Ten times a year we need a hub that joins a gear motor's shaft to two toothed track discs. From the motor's face, a 12 mm boss stands 6 mm high with a 0.5 mm shim on it; the 6 mm shaft ends at 21 mm, and its outer 12 mm has a flat 0.5 mm deep. The discs are 2 mm thick, with mid-planes at 12 and 40 mm. Each has a 10.2 mm centre hole and three 3.4 mm holes evenly spaced on an 18 mm circle. Stall torque is 2.4 N m either way, and the discs must run true. Guides on the passing track come within 15.5 mm of the axis. Soil and water reach the hub.

A round part that must hold two discs true to one bore is a turning job, and 6061-T6 bar is light and cuts well. The bore is reamed to 6 mm.

The body is 24 mm in diameter, 3.5 mm clear of the guides, and 26 mm long, so discs screwed against its two ends have their mid-planes 28 mm apart. A 10 mm spigot at each end centres them. The inner one runs on to the shim as a neck 6.5 mm long, which gives the short shaft 14.5 mm of bore instead of the 10 that a 2 mm spigot would leave.

Each end has three M3 threads, 8 mm deep. If one disc took all the torque, each screw would see 2.4 / 0.009 / 3 = 89 N. Two M4 set screws sit 4 mm from the inner shoulder, over the shaft's flat. One bears on the flat and the other 120° round, and both lie 60° from the disc screws, so the holes never meet.

The part in build123d (millimetres):

```python
"""Sprocket hub. A disc is screwed to each shoulder; the first set screw meets the flat of the motor's shaft.
The inner shoulder is z = 0, 13 mm from the motor's face, and z points away from the motor."""

import math
from build123d import *

SHEET = 2
LEAD_IN = 0.4
DISC_PITCH = 28
HUB_D, HUB_SPIGOT_D, HUB_PCD, HUB_NECK, HUB_SET_Z, HUB_SET_ANGLES = 24, 10, 18, 6.5, 4, (0, 120)
HUB_L, HUB_TAP, HUB_DRILL = DISC_PITCH - SHEET, 8, 10
MOTOR_SHAFT_D = 6
UP = (Align.CENTER, Align.CENTER, Align.MIN)


def bolt_circle(d, angles, x=0, y=0):
    return [(x + d / 2 * math.cos(math.radians(a)), y + d / 2 * math.sin(math.radians(a))) for a in angles]


HUB_SCREWS = bolt_circle(HUB_PCD, (60, 180, 300))

with BuildPart() as hub:
    with Locations((0, 0, -HUB_NECK)):
        Cylinder(HUB_SPIGOT_D / 2, HUB_NECK + HUB_L + SHEET, align=UP)
    chamfer(hub.edges().filter_by(GeomType.CIRCLE), LEAD_IN)
    Hole(MOTOR_SHAFT_D / 2)
    chamfer(hub.edges().filter_by(GeomType.CIRCLE).group_by(SortBy.RADIUS)[0], LEAD_IN)
    with BuildSketch():
        Circle(HUB_D / 2)
        Circle(HUB_SPIGOT_D / 2, mode=Mode.SUBTRACT)
    extrude(amount=HUB_L)
    with Locations((0, 0, 0), (0, 0, HUB_L)), Locations(HUB_SCREWS):
        Hole(1.5, HUB_TAP)
        Hole(1.25, HUB_DRILL)
    with Locations([Rot(0, 0, a) * Pos(0, 0, HUB_SET_Z) * Rot(0, 90, 0) for a in HUB_SET_ANGLES]):
        Cylinder(2, HUB_D, align=UP, mode=Mode.SUBTRACT)

result = hub.part
```
